Design the cap of a drone's spray tank. It is opened at every refill by a gloved hand, must not get lost in a field, and must let air in as the tank empties at 14 litres a minute.

The tank's neck ends in a ring with an M100 x 3 external thread. From the ring's shoulder, which is the datum, its end face stands 19 mm up; the face is 85 mm across inside and 96 mm outside. A rubber ring, 100.2 x 82 x 2 mm, seals between that face and the cap and should be squeezed by about a fifth. An umbrella valve, 20 mm across with a 6 mm stem hole, fits the cap's middle from inside and lets air in but no liquid out. A tether will be looped to the cap. Expect pesticides, fertiliser and sun; about 3 N m closes it. Yearly need: 2,000.

Polypropylene stands up to spray chemicals and moulds well. Sun makes the plain grade brittle, so it must be a UV-stabilised one. I mould the cap with a plain bore and chase the M100 x 3 thread on a lathe. At 2,000 a year that is easier to justify than a mould with an unscrewing core.

The roof's inside lies 20.6 mm above the shoulder, which leaves 1.6 mm for the 2 mm seal. The roof is 3 mm thick. Outside the thread, 2.6 to 2.8 mm of skirt remains.

The 100 mm bore runs right up to the roof, so that the 100.2 mm seal lies flat against it. A bore that stops at 20.1 mm would leave a ledge 0.5 mm under the roof, on which the seal catches.

Solid rubber is too stiff for the seal. After friction in the thread and on the seal, 3 N m presses the cap down with only about 100 N, while solid rubber with a modulus of 5 MPa takes about 1.6 kN to give by a fifth over the ring's 1,560 mm² face. I therefore ask the seal's designer for a closed-cell fluoroelastomer sponge of the same size, soft enough to give that much at 0.05 MPa. Over the same face that takes about 80 N, which 3 N m can supply.

Twenty-one ribs, 3 mm wide, give a wet glove its grip. They are left out where a closed eye reaches 82 mm from the axis for the tether.

The valve's stem takes a 6 mm hole. Around it, four 3 mm holes lie under the umbrella, 28 mm² in all. Air at 14 litres a minute passes them at about 8 m/s, so they hardly hold the flow back.

The part in FreeCAD (millimetres):

```python
"""Filler cap."""

import math
import FreeCAD as App
import Part
from FreeCAD import Vector

CAP_THREAD = 100
RING_H = 19
O = Vector(0, 0, 0)
Z = Vector(0, 0, 1)


def tan(a): return math.tan(math.radians(a))


def four(x, y): return [(x, y), (-x, y), (-x, -y), (x, -y)]


def rect(x0, x1, y0, y1): return [(x0, y0), (x1, y0), (x1, y1), (x0, y1)]


def outline(points, r=0, inset=0, z=0):
    """A wire through corners (x, y) or (x, y, radius), moved in by inset, with its convex corners rounded."""
    if sum(a[0] * b[1] - a[1] * b[0] for a, b in zip(points, points[1:] + points[:1])) < 0:
        points = points[::-1]
    corners, arcs = [Vector(p[0], p[1], z) for p in points], []
    for k, p in enumerate(corners):
        a, b = (p - corners[k - 1]).normalize(), (corners[(k + 1) % len(corners)] - p).normalize()
        turn = math.atan2(a.cross(b).z, a.dot(b))
        p = p + Z.cross(a + b) * (inset / (1 + a.dot(b)))
        radius = points[k][2] if len(points[k]) > 2 else r
        radius = radius and radius - inset
        run = radius * abs(math.tan(turn / 2))
        arcs.append((p - a * run, p + (b - a).normalize() * (radius / math.cos(turn / 2) - radius), p + b * run))
    edges = []
    for arc, following in zip(arcs, arcs[1:] + arcs[:1]):
        if (arc[0] - arc[2]).Length > 1e-6:
            edges.append(Part.Arc(*arc).toShape())
        if (arc[2] - following[0]).Length > 1e-6:
            edges.append(Part.LineSegment(arc[2], following[0]).toShape())
    return Part.Wire(edges)


def pad(points, r, z0, z1, draft):
    """A solid on an outline from z0 to z1; it narrows toward z1."""
    inset = abs(z1 - z0) * tan(draft)
    return Part.makeLoft([outline(points, r, 0, z0), outline(points, r, inset, z1)], True, True)


def turned(profile):
    """Revolves a profile of (r, z) or (r, z, radius) about z."""
    return Part.Face(outline(profile)).rotated(O, Vector(1, 0, 0), 90).revolve(O, Z, 360)


def posts(places, d, z0, z1):
    """Round posts, d across, from z0 up to z1."""
    return [Part.makeCylinder(d / 2, z1 - z0, Vector(x, y, z0)) for x, y in places]


CAP_ROOF, CAP_RIM = RING_H + 1.6, 1


def make_filler_cap(raw=False):
    """Its thread is chased after moulding."""
    top, r = CAP_ROOF + 3, CAP_THREAD / 2
    cap = turned([(0, top), (r + 2.55, top, 3), (r + 2.75, CAP_RIM), (r - 1.75, CAP_RIM), (r - 1.95, CAP_ROOF), (0, CAP_ROOF)])
    rib = pad(rect(-r - 5.4, -r - 1, -1.5, 1.5), 0.9, CAP_RIM, top - 5, 1)
    cap = cap.fuse([rib.rotated(O, Z, 15 * k) for k in range(2, 23)]).removeSplitter()
    eye = pad([(-r - 1, -10.2), (-r - 32, -8, 7), (-r - 32, 8, 7), (-r - 1, 10.2)], 0, CAP_RIM, top - 6, 1.5)  # eye for the tether
    cap = cap.fuse(eye).removeSplitter()
    cap = cap.cut(pad([(-r - 2.6, -8.2), (-r - 29, -5.4), (-r - 29, 5.4), (-r - 2.6, 8.2)], 1.2, top - 6, CAP_RIM, 0.8))
    cap = cap.cut(posts([(0, 0)], 6, CAP_ROOF, top))
    cap = cap.cut(posts(four(4.5, 4.5), 3, CAP_ROOF, top))  # air comes in here, past the vent's umbrella
    if not raw:
        cap = cap.cut(posts([(0, 0)], CAP_THREAD, CAP_RIM, CAP_ROOF))  # up to the roof, so that the seal lies flat
    return cap.removeSplitter()


result = make_filler_cap()
Part.show(result)
```
